Four arms of a small quadcopter are clamped between two flat plates. We need the piece that fills the middle of that gap and stops the arms swivelling. Datum: craft centre, x sideways, y fore and aft.

- Arms: 5 mm phenolic laminate. Each axis passes through the arm's two M3 screws, at (±9.0, ±25.2) and (±16, ±29), at 28.7° to x. The root is 12 mm wide and narrows to 6 mm over its last 4 mm. It ends 4.8 mm inward of the first point.
- Plates: M3 screw positions are free at (0, ±29). The lower plate is 44 × 75 mm, and nothing may stick out beyond it.
- Keep clear of four screw heads, 5.7 mm across, at (±15.25, ±15.25).

Each motor twists its arm about the vertical with up to 0.22 N m, and crashes add side knocks. A broken arm must slide straight out. Quantity: 2,000 a year.

The piece must match the arms in thickness, or the plates clamp one and not the other. I rout it from the same 5 mm phenolic laminate.

A pair of jaws lies along each root's flanks, with 0.05 mm of play a side. They reach 6 mm past the root's shoulder and are open outward, so the arm slides out. If one jaw takes the whole 220 N mm as bending, its 2.45 × 5 mm section sees 220 / (5 × 2.45² / 6) = 44 MPa, against roughly 100 MPa for the sheet. That covers the motor, not a crash: a side knock of only 6 N at the motor, 89 mm out, makes 534 N mm and 107 MPa. The clamp must take the knocks. Tightened to 0.6 N m, each of the arm's two screws pulls about 1,000 N. With friction of 0.2 on both faces and the screws 8 mm apart, that holds 2 × 0.2 × 1,000 × 8 = 3,200 N mm, or 36 N at the motor. A harder knock turns the arm, which meets the jaws before its screws, as those have 0.1 mm of play a side. A jaw can then crack while the arm stays whole, leaving the arm to its two screws. So check the jaws after any crash that has turned an arm, and whenever a broken arm comes out. A thicker jaw has no room: its outer side already passes the screw heads by 0.35 mm.

Between the front and rear pairs, the spacer narrows to a 10 mm waist, which keeps all four sockets in one piece. Two 3.2 mm holes at (0, ±29) take its own screws, so it stays put while an arm is out. Overall it is about 35 × 70 mm, inside the lower plate.

The model, in CadQuery:

```python
"""Root spacer. Keys the four arm roots against swivelling: a pair of jaws lies along each root's flanks, and the arm slides out between them"""

import math
import cadquery as cq

ARM_T = 5
MOTOR_X, MOTOR_Y = 89, 69
POST_X = 16
ARM_POST_Y = 29
ARM_ANGLE = math.degrees(math.atan2(MOTOR_Y - ARM_POST_Y, MOTOR_X - POST_X))
M3_CLEAR = 3.2
ARM_EDGE = [(-96, 3, 1.5), (-92, 6, 1.5), (-78, 6, 30), (-15, 5.5, 14), (-5, 9.5, 6), (7.5, 9.5, 4), (22, 3.5, 4)]  # half the arm's outline, as (along, across, corner radius) from the motor shaft; the first two points are the root
SPACER_END, SPACER_WAIST, SPACER_PLAY = (6, 34), (5, 10), 0.05
JAW_FROM, JAW_TO, JAW_W = -95, -86, 2.5  # the spacer's jaws, along the arm


def polar(r, degrees):
    return r * math.cos(math.radians(degrees)), r * math.sin(math.radians(degrees))


def on_arm(along, across=0):
    """The place in plan of a point given along and across an arm."""
    c, s = polar(1, ARM_ANGLE)
    return MOTOR_X + along * c - across * s, MOTOR_Y + along * s + across * c


def rounded(corners):
    """A face through (x, y, radius) corners."""
    outline = cq.Wire.makePolygon([cq.Vector(x, y) for x, y, _ in corners], close=True)
    face = cq.Face.makeFromWires(outline)
    for x, y, r in corners:
        if r:
            corner = min(face.Vertices(), key=lambda v: (v.Center() - cq.Vector(x, y)).Length)
            face = face.fillet2D(r, [corner])
    return face


def both_sides(half):
    return rounded(half + [(-x, y, r) for x, y, r in reversed(half)])


SPACER_NUTS = [(0, -ARM_POST_Y), (0, ARM_POST_Y)]

(tip, narrow, r), (shoulder, wide, _) = ARM_EDGE[:2]
play = SPACER_PLAY
jaw = [(JAW_TO, wide + JAW_W, 0.8), (JAW_TO, wide + play, 0.8), (shoulder - play / 3, wide + play, r + play), (tip - play, narrow + play / 2, r + play)]
socket = [(JAW_FROM, -wide - JAW_W, 2), *[(u, -v, r) for u, v, r in jaw], *reversed(jaw)]
quarter = [(*SPACER_WAIST, 3), *[(*on_arm(u, v), r) for u, v, r in socket], (*SPACER_END, 2)]
outline = both_sides([(x, -y, r) for x, y, r in reversed(quarter)] + quarter)

spacer = (
    cq.Workplane("XY")
    .add(outline.outerWire())
    .toPending()
    .extrude(ARM_T)
    .faces(">Z")
    .workplane(origin=(0, 0, 0))
    .pushPoints(SPACER_NUTS)
    .hole(M3_CLEAR)
)

result = spacer
```
